Design the middle shaft of a two-stage spur gearbox that drives a hoist trolley. It takes torque from a large gear and passes it to the output gear.

Positions run outward along the shaft from the inner bearing's outer face, in mm:

- Inner bearing 6200 (10 × 30 × 9), from −9 to 0; it locates the shaft by a circlip.
- Outer bearing 4202 (15 × 35 × 14), from 50 to 64; its outer ring floats. It is fitted from the inner end.
- Output gear: module 1.5, 55 teeth, profile shift −0.3, face from 65 to 74, axis 51 away; ratio 55:13.
- Driven gear: hexagon bore 12 across flats, from 74.8 to 78.8, with a 24 mm recess beyond it.
- Free room: −14 to 81.5.

Torque is 15.2 N m, with peaks of 30.4, at about 270 rpm both ways. Greased case. 80 a year.

Centre distance and ratio fix a 13-tooth pinion of module 1.5. With +0.3 shift its root is 16.65 mm, too little to bore for a 15 mm shaft, so pinion and shaft are one piece. Peak tooth force is 30.4/9.75 = 3.1 kN, which calls for hardened flanks: 16MnCr5, turned, hobbed and case-hardened, with the bearing seats then ground.

The teeth are 10.3 wide, so they cover the mating 9 with some end play. A 0.5 mm collar of 16.5 keeps them off the outer bearing. Between the bearings the shaft drops to 14.5, so that bearing slides along freely until its 15.01 seat.

The driven gear sits on a milled hexagon, 11.92 across flats. Taken as its inscribed circle, that sees 91 MPa at peak. It needs no key and comes off for service. Circlip grooves at both ends hold the inner bearing and the gear.

The part in CadQuery (millimetres):

```python
"""Lay shaft, with z outward along it; the brief's zero, the inner bearing's outer face, lies at z = 70."""

import math
import cadquery as cq

EDGE = 0.5  # lead-in chamfer of turned pieces


def polar(radius, angle):
    return radius * math.cos(angle), radius * math.sin(angle)


PLATE_IN, PLATE_T = 122, 12
PLATE_OUT = PLATE_IN + PLATE_T
LAY_PINION = (1.5, 13, 0.3)
BACKLASH = 0.04  # of the module, on each wheel


def tip_d(gear):
    return gear[0] * (gear[1] + 2 + 2 * gear[2])


END_SHOULDER = 70
MAIN_AT = PLATE_OUT - 14  # inner face of the outer bearing, a 4202, whose outer ring floats; the inner bearing locates the shaft
LAY_HEX = 12
HEX_PLAY = 0.08
LAY_SHAFT = [(9.9, 58, 59.9), (9.6, 59.9, 61), (10.01, 61, END_SHOULDER), (14.5, END_SHOULDER, MAIN_AT), (15.01, MAIN_AT, PLATE_OUT), (16.5, PLATE_OUT, 134.5), (tip_d(LAY_PINION), 134.5, 144.8),
             (13.8, 144.8, 148.8), (11.5, 148.8, 149.9), (11.9, 149.9, 151)]


def half_outline(outside, edge=EDGE):
    """Corners (radius, z) of a turned piece, with its edges broken; those of circlip grooves stay sharp."""
    low, high = outside[0][1], outside[-1][2]
    skin = [(d / 2, z) for d, a, b in outside for z in (a, b)]
    loop, out = skin + [(0, high), (0, low)], []
    for before, here, after in zip(loop[-1:] + loop, loop, loop[1:] + loop[:1]):
        to_here, to_next = math.dist(before, here), math.dist(here, after)
        convex = (here[0] - before[0]) * (after[1] - here[1]) > (here[1] - before[1]) * (after[0] - here[0])
        if convex and here[0] and min(to_here, to_next) > 2.2 * edge:
            out += [tuple(h + (o - h) * edge / far for h, o in zip(here, other)) for other, far in ((before, to_here), (after, to_next))]
        else:
            out.append(here)
    return out


def gap_flank(gear):
    """One flank of the gap between two teeth as (radius, angle from the gap's middle), as the hob generates it."""
    module, teeth, shift = gear
    pressure, pitch_r, round_r = math.radians(20), module * teeth / 2, 0.25 * module
    half_gap = module * (math.pi / 4 - shift * math.tan(pressure) + BACKLASH / 2)
    depth = module * (1.25 - shift) - round_r
    across = half_gap - depth * math.tan(pressure) - round_r / math.cos(pressure)
    points = []
    for slope in (90, 60, 40, 28):  # the fillet that the hob's corner leaves
        lean = math.radians(slope)
        x, y = depth / math.tan(lean) + round_r * math.cos(lean), pitch_r - depth - round_r * math.sin(lean)
        points.append((math.hypot(x, y), math.atan2(x, y) - (depth / math.tan(lean) - across) / pitch_r))
    base_r, top = pitch_r * math.cos(pressure), tip_d(gear) / 2 + 0.1 * module
    start = max(base_r, points[-1][0]) + 0.25 * module
    for k in range(5):
        radius = start + (top - start) * k / 4
        roll = math.acos(base_r / radius)
        points.append((radius, half_gap / pitch_r + math.tan(roll) - roll - math.tan(pressure) + pressure))
    return points


def tooth_gap(gear, z, width):
    """One gap of an involute gear, 20 degrees, with its middle along x."""
    flank = [polar(r, a) for r, a in gap_flank(gear)]
    other = [(x, -y) for x, y in flank]
    return (
        cq.Workplane("XY", origin=(0, 0, z))
        .moveTo(*flank[0])
        .spline(flank[1:], includeCurrent=True)
        .lineTo(tip_d(gear) / 2 + gear[0], 0)
        .lineTo(*other[-1])
        .spline(other[-2::-1], includeCurrent=True)
        .close()
        .extrude(width)
    )


_, start, end = max(LAY_SHAFT)
shaft = cq.Workplane("XZ").polyline(half_outline(LAY_SHAFT)).close().revolve(360, (0, 0, 0), (0, 1, 0))

# a tooth points along x
gap = tooth_gap(LAY_PINION, start, end - start)
teeth = LAY_PINION[1]
for k in range(teeth):
    shaft = shaft.cut(gap.rotate((0, 0, 0), (0, 0, 1), (k + 0.5) * 360 / teeth))

# the hexagon, with a corner on x
_, hex_start, hex_end = LAY_SHAFT[-3]
around_hexagon = (
    cq.Workplane("XY", origin=(0, 0, hex_start))
    .circle(LAY_HEX)
    .polygon(6, (LAY_HEX - HEX_PLAY) / math.cos(math.radians(30)))
    .extrude(hex_end - hex_start)
)
result = shaft.cut(around_hexagon)
```
